The lower body panel of a driverless truck closes the head's front and sides and carries its lights and contacts. Measure from the centre line, the floor and the front of the upper cover; left and right are as seen from the front. That cover's inner faces are 323 mm out and 2 mm back; it begins 120 mm up, and its corners are cut back 40 mm from a 380 mm flat front. Frame lugs with M6 threads stand 62 mm up: at the front 150 mm to each side, their faces 5.5 mm back, and at the sides 67 and 191 mm back, 319.5 mm out. Posts at the rear begin 215 mm back. The panel needs openings for charging contacts, 112 x 44 mm, central at 90 mm up; a docking eye, 42 x 28 mm, 134 mm left at 101 mm up; and a 20 mm high light round each corner at 104 mm. It also bears a rubber bumper, screwed on 40 mm up, at 60 mm to each side and, on each front facet, 70 mm from the corner; the bumper's cable enters at the same height, 90 mm to the right. It secures the cover's lower edge, which has a screw hole in each side, 139 mm back and 134 mm up. M4 screws hold the contacts, in a 126 x 36 mm rectangle about their opening's centre; M3 screws hold the eye, 56 mm apart, and the lights, 10 mm beyond each end of their windows. 200 a year, exposed to kicks.

One strip of 3 mm S235 with four bends makes the whole panel, with no seam at the corners where the lights go. The laser cuts the outline and windows in the flat, so 200 a year need no press tool.

The panel lies against the lugs and ends 0.5 mm inside the cover. It reaches from 25 to 142 mm up, so its top stands 22 mm behind the cover's lower edge and no gap shows. One M5 thread in each side, 134 mm up, takes a screw through the cover there; 3 mm of steel gives it nearly four turns.

The windows for eye and lights are 1 mm higher than what shows through them. Each light's window runs 50 mm along the side and 100 mm along the front facet. Six M6 screws hold the panel, and four smaller holes take the bumper's screws. The ends stop 2 mm before the posts. Lower edges are broken 0.3 mm, because hands lift the panel there.

CAD program (CadQuery, mm):

```python
"""Skirt: the lower body panel.

x = 0 is the centre line, +x is right as seen from the front, and z = 0 is the floor.
y = 0 is the front of the rear posts, 215 behind the front of the upper cover; the panel faces -y.
"""

from math import atan, cos, degrees, radians, sin, tan
import cadquery as cq

SIDES = (1, -1)
CLEAR = {3: 3.4, 4: 4.5, 5: 5.5, 6: 6.6, 8: 9, 10: 11}  # ISO 273 medium
EDGE_BREAK = 0.3  # on the cut edges that a hand meets
HEAD_HALF = 325
FRONT_Y = -215
FRONT_HALF = 190
CORNER_Y = -175
SIDE_END_Y = -2
FACET = degrees(atan((CORNER_Y - FRONT_Y) / (HEAD_HALF - FRONT_HALF)))
SKIRT_T, SKIRT_R, SKIRT_Z, SKIRT_TOP, SKIRT_OUT = 3, 3, 25, 142, 2.5
SKIRT_SCREW_Z, SKIRT_FRONT_X, SKIRT_SIDE_Y = 62, 150, (-148, -24)
LIGHT_Z = 104
LIGHT_H = 20
LIGHT_FRONT = 100
LIGHT_SIDE = 50
LIGHT_WINDOW_H = LIGHT_H + 1
LENS_SCREW = 10  # beyond each end of the window
EDGE_SCREW_Z = 40
EDGE_SCREW_X = 60
EDGE_SCREW_RUN = 70
EDGE_LEAD_X = 90
CONTACT_Z = 90
CONTACT_WINDOW = (112, 44)
BLOCK_SCREWS = (126, 36)
DOCK_X, DOCK_Z, DOCK_FACE, DOCK_SCREWS = -134, 101, (42, 28), 56
BUTTON_Y = -76
SIDE_SCREW_Z = 134


def grid(size, at=(0, 0)):
    """The corners of a rectangle of holes; a size of 0 gives a pair."""
    return [(at[0] + x, at[1] + y) for x in sorted({-size[0] / 2, size[0] / 2}) for y in sorted({-size[1] / 2, size[1] / 2})]


def mirrored(points):
    """The right half of an outline, and its image."""
    return points + [(-x, y) for x, y in points[::-1]]


def facet(run, inset):
    """A point on the head's right front facet: run from the corner, inset from the upper cover's outside."""
    c, s = cos(radians(FACET)), sin(radians(FACET))
    return HEAD_HALF - run * c - inset * s, CORNER_Y - run * s + inset * c


def corner(inset):
    return facet(inset * tan(radians(45 - FACET / 2)), inset)


def half_plan(inset):
    """The right half of the head's plan, from the rear post to the front."""
    return [(HEAD_HALF - inset, SIDE_END_Y), corner(inset), (FRONT_HALF - inset * tan(radians(FACET / 2)), FRONT_Y + inset)]


def round_corner(inset, extra):
    """The line of a corner light, longer by extra at each end."""
    return [(HEAD_HALF - inset, CORNER_Y + LIGHT_SIDE + extra), corner(inset), facet(LIGHT_FRONT + extra, inset)]


def on_facet(side, inset):
    """A workplane on a front facet, its normal pointing out of the head and its y up."""
    x, y = facet(0, inset)
    c, s = cos(radians(FACET)), sin(radians(FACET))
    return cq.Workplane(cq.Plane((side * x, y, 0), (c, side * s, 0), (side * s, -c, 0)))


def plan_block(inset, r):
    """The head's plan as a solid block, its bends rounded to r."""
    return (
        cq.Workplane("XY", origin=(0, 0, SKIRT_Z))
        .polyline(mirrored(half_plan(inset)))
        .close()
        .extrude(SKIRT_TOP - SKIRT_Z)
        .edges("|Z and (not >Y)")
        .fillet(r)
    )


def front_window(at, size, r):
    """A cutter for a round-cornered window in the front."""
    return (
        cq.Workplane("XZ", origin=(at[0], FRONT_Y + SKIRT_OUT, at[1]))
        .rect(*size)
        .extrude(-SKIRT_T)
        .edges("|Y")
        .fillet(r)
    )


def skirt_blank():
    skirt = plan_block(SKIRT_OUT, SKIRT_R + SKIRT_T).cut(plan_block(SKIRT_OUT + SKIRT_T, SKIRT_R))

    light = (
        cq.Workplane("XY", origin=(0, 0, LIGHT_Z))
        .polyline(round_corner(-2, 0) + round_corner(12, 0)[::-1])
        .close()
        .extrude(LIGHT_WINDOW_H / 2, both=True)
    )
    skirt = skirt.cut(light).cut(light.mirror("YZ"))

    skirt = skirt.cut(front_window((0, CONTACT_Z), CONTACT_WINDOW, 4))
    skirt = skirt.cut(front_window((DOCK_X, DOCK_Z), (DOCK_FACE[0] + 1, DOCK_FACE[1] + 1), 2))

    # front
    skirt = (
        skirt.copyWorkplane(cq.Workplane("XZ", origin=(0, FRONT_Y + SKIRT_OUT, 0)))
        .pushPoints([(s * SKIRT_FRONT_X, SKIRT_SCREW_Z) for s in SIDES])
        .hole(CLEAR[6], SKIRT_T)
        .pushPoints([(s * EDGE_SCREW_X, EDGE_SCREW_Z) for s in SIDES])
        .hole(CLEAR[4], SKIRT_T)
        .pushPoints([(EDGE_LEAD_X, EDGE_SCREW_Z)])
        .hole(8, SKIRT_T)
        .pushPoints(grid((DOCK_SCREWS, 0), (DOCK_X, DOCK_Z)))
        .hole(3, SKIRT_T)
        .pushPoints(grid(BLOCK_SCREWS, (0, CONTACT_Z)))
        .hole(CLEAR[4], SKIRT_T)
    )

    # both sides, drilled right across
    side_x = HEAD_HALF - SKIRT_OUT
    skirt = (
        skirt.copyWorkplane(cq.Workplane("YZ", origin=(side_x, 0, 0)))
        .pushPoints([(y, SKIRT_SCREW_Z) for y in SKIRT_SIDE_Y])
        .hole(CLEAR[6], 2 * side_x)
        .pushPoints([(BUTTON_Y, SIDE_SCREW_Z)])
        .hole(5, 2 * side_x)
        .pushPoints([(CORNER_Y + LIGHT_SIDE + LENS_SCREW, LIGHT_Z)])
        .hole(3, 2 * side_x)
    )

    # front facets
    for side in SIDES:
        skirt = (
            skirt.copyWorkplane(on_facet(side, SKIRT_OUT))
            .pushPoints([(-side * EDGE_SCREW_RUN, EDGE_SCREW_Z)])
            .hole(CLEAR[4], SKIRT_T)
            .pushPoints([(-side * (LIGHT_FRONT + LENS_SCREW), LIGHT_Z)])
            .hole(3, SKIRT_T)
        )
    return skirt


blank = skirt_blank()

result = blank.faces("<Z").edges().chamfer(EDGE_BREAK)
```
